- Guides and seals a sliding latch rod beside a cast arm, and takes the thrust of its spring.
- Datum: the rod's axis, and the end of the arm's wide flat nearest the hand lever; distances run toward the latch.
- Arm: flat 8.5 mm from the axis, 48 mm wide from 0 to 20 mm, and 16 mm wide before 0. Two M4 threads at 13.5 mm and two 3 mm pin holes at 4.5 mm, each pair 37 mm apart.
- Rod: 5 mm, stroke 7.4 mm, with a 5 × 1.5 O-ring and a plain bush 9 mm across, 8 long.
- A cover tube with a 9 mm spigot, 5.5 long, joins at 20 mm.
- Spring: 9 mm across, from −22 to −3.5 mm, 18 to 36 N. It goes in last, along the rod; a screwed seat, M10 × 0.75, then loads it.
- An M2 screw holds an earth wire.
- Sea water; 200 a year.

Rod bore and spring seat must share one axis, so both are cut in one piece, milled from 6061 flat bar.

The body is 20 mm long and 17 mm across, on a foot 48 mm wide and 4 mm thick. Screws hold the foot down and pins place it. From one end the bore steps from 5.3 mm to a 7.5 mm gland, 2 mm wide, and then to 9 mm. The bush pressed against that last step closes the gland, so no inside groove has to be cut. The cover's spigot follows in the same 9 mm bore.

The spring's eye is a 4 mm wall at −26 to −22 mm. Its M10 × 0.75 thread starts from a 9.25 mm hole, which the 9 mm spring passes. An ear on the eye takes the earth wire's screw.

A strip 15 mm wide and 2 mm thick joins eye and body along the arm's flat. At 36 N and 7.5 mm it bends with 27 MPa.

The model, in build123d:

```python
"""Guide."""

from typing import NamedTuple
from build123d import *

STOCK = 2
EDGE = 0.5  # lead-in chamfers
ROD_S = 34
ROD_CLEAR = 5.3
LAND_S = 25.5
GUIDE_X, GUIDE_LENGTH, GUIDE_W, GUIDE_FOOT_T, GUIDE_D, GUIDE_BLEND = -127, 20, 48, 4, 17, 4.2
EYE_X, EYE_T, EYE_W, EYE_ARM_T, EAR_TIP = -153, 4, 15, 2, 14.5
GUIDE_SCREW_AT, GUIDE_PIN_AT, GUIDE_SCREW_SPAN, GUIDE_PIN = 13.5, 4.5, 37, (3, 8)
ROD_BUSH_D = 9
ROD_BUSH_AT = 6
ROD_GLAND_D = 7.5
ROD_GLAND_W = 2
SEAT_THREAD = 10
SEAT_PITCH = 0.75
TAIL_D = 1.5
TAIL_SCREW_Z = 10
PITCH = {2: 0.4, 3: 0.5, 4: 0.7, 6: 1}  # ISO metric coarse
CLEARANCE = {3: 3.4, 4: 4.5}
X = Vector(1, 0, 0)
Z = Vector(0, 0, 1)


class Drilling(NamedTuple):
    """A drilled hole: its mouth, its way in, and the drill's diameter and full depth; sink is the diameter of a 90 degree countersink."""

    at: Vector
    along: Vector
    d: float
    depth: float
    tap: float = 0
    tap_depth: float = 0
    pitch: float = 0
    sink: float = 0


def tapped(at, along, size, engaged, pitch=None, depth=None):
    """A tapped hole for a screw that goes in that far."""
    pitch = pitch or PITCH[size]
    tap_depth = round(engaged + 1.6 * pitch, 1)
    return Drilling(Vector(at), along, round(size - pitch, 2), depth or round(tap_depth + 1.7 * pitch, 1), size, tap_depth, pitch)


def drill(*holes):
    for hole in holes:
        with Locations(Plane(hole.at - hole.along * STOCK, z_dir=hole.along)):
            Cylinder(hole.d / 2, hole.depth + STOCK, align=(Align.CENTER, Align.CENTER, Align.MIN), mode=Mode.SUBTRACT)
            if hole.tap:
                Cylinder(hole.tap / 2, hole.tap_depth + STOCK, align=(Align.CENTER, Align.CENTER, Align.MIN), mode=Mode.SUBTRACT)
        if hole.sink:
            with Locations(Plane(hole.at - hole.along * EDGE, z_dir=hole.along)):
                Cone(hole.sink / 2 + EDGE, 0, hole.sink / 2 + EDGE, align=(Align.CENTER, Align.CENTER, Align.MIN), mode=Mode.SUBTRACT)


def chamfered(outline, zero=0):
    """A turned outline of (diameter, station) or (diameter, station, chamfer), as plain corners measured from the station zero.
    A chamfer on the first or last corner runs off the end face."""
    corners, sign = [], lambda v: (v > 0) - (v < 0)
    for k, (d, s, *edge) in enumerate(outline):
        if not edge:
            corners.append((d, s - zero))
            continue
        for other in (outline[k - 1], outline[(k + 1) % len(outline)]):
            across = abs(other[1] - s) < 1e-6
            corners.append((d + 2 * edge[0] * sign(other[0] - d), s - zero) if across else (d, s - zero + edge[0] * sign(other[1] - s)))
    return corners


def outline(corners, plane=Plane.XY):
    with BuildSketch(plane) as sketch:
        with BuildLine():
            Polyline(corners, close=True)
        make_face()
    return sketch.sketch


GUIDE_BACK, EYE_Z = ROD_S - LAND_S, EYE_X - GUIDE_X
GUIDE_BORE = [  # (diameter, z): past the rod, its O-ring's gland, and the seat of bush and cover
    (ROD_CLEAR, 0), (ROD_CLEAR, ROD_BUSH_AT - ROD_GLAND_W), (ROD_GLAND_D, ROD_BUSH_AT - ROD_GLAND_W), (ROD_GLAND_D, ROD_BUSH_AT, 0.2), (ROD_BUSH_D, ROD_BUSH_AT), (ROD_BUSH_D, GUIDE_LENGTH, EDGE)]
GUIDE_FOOT_HOLES = [Drilling(Vector(GUIDE_BACK - GUIDE_FOOT_T, side * GUIDE_SCREW_SPAN / 2, z), X, d, GUIDE_FOOT_T + 1)
                    for z, d in ((GUIDE_SCREW_AT, CLEARANCE[4]), (GUIDE_PIN_AT, GUIDE_PIN[0])) for side in (1, -1)]
EYE_HOLE, TAIL_HOLE = tapped(Z * EYE_Z, Z, SEAT_THREAD, EYE_T + 0.5, SEAT_PITCH), tapped((0, TAIL_SCREW_Z, EYE_Z), Z, 2, 6 - TAIL_D)


def guide_outline():
    foot = GUIDE_BACK - GUIDE_FOOT_T
    with BuildSketch() as guide:
        with BuildLine():
            CenterArc((0, 0), GUIDE_D / 2, 90, 180)
            Polyline((0, -GUIDE_D / 2), (foot, -GUIDE_D / 2), (foot, -GUIDE_W / 2), (GUIDE_BACK, -GUIDE_W / 2), (GUIDE_BACK, GUIDE_W / 2), (foot, GUIDE_W / 2), (foot, GUIDE_D / 2), (0, GUIDE_D / 2))
        make_face()
        fillet(guide.vertices().filter_by(lambda v: abs(v.X - foot) < 0.01 and abs(v.Y) < GUIDE_D), GUIDE_BLEND)
    return guide.sketch


def eye_outline():
    """The spring's eye, with an ear for the bonding tail's screw."""
    half = EYE_W / 2
    with BuildSketch() as eye:
        Polygon((GUIDE_BACK, -half), (GUIDE_BACK, half), (0, EAR_TIP), (-half, half / 2), (-half, -half), align=None)
        for corner, radius in (((0, EAR_TIP), 3), ((-half, half / 2), 6), ((-half, -half), 7)):
            fillet(eye.vertices().sort_by_distance(corner)[0], radius)
    return eye.sketch


with BuildPart() as guide:
    extrude(guide_outline(), GUIDE_LENGTH, Z)
    extrude(eye_outline(), -EYE_Z, -Z)
    with Locations((GUIDE_BACK - EYE_ARM_T, 0, 0)):
        Box(GUIDE_W, GUIDE_W, -EYE_Z - EYE_T, align=(Align.MAX, Align.CENTER, Align.MAX), mode=Mode.SUBTRACT)
    bore = chamfered([(0, 0), *GUIDE_BORE, (GUIDE_D, GUIDE_LENGTH), (GUIDE_D, GUIDE_LENGTH + 1), (0, GUIDE_LENGTH + 1)])
    revolve(outline([(d / 2, z) for d, z in bore], Plane.XZ), Axis.Z, mode=Mode.SUBTRACT)
    drill(*GUIDE_FOOT_HOLES, EYE_HOLE, TAIL_HOLE)

result = guide.part
```
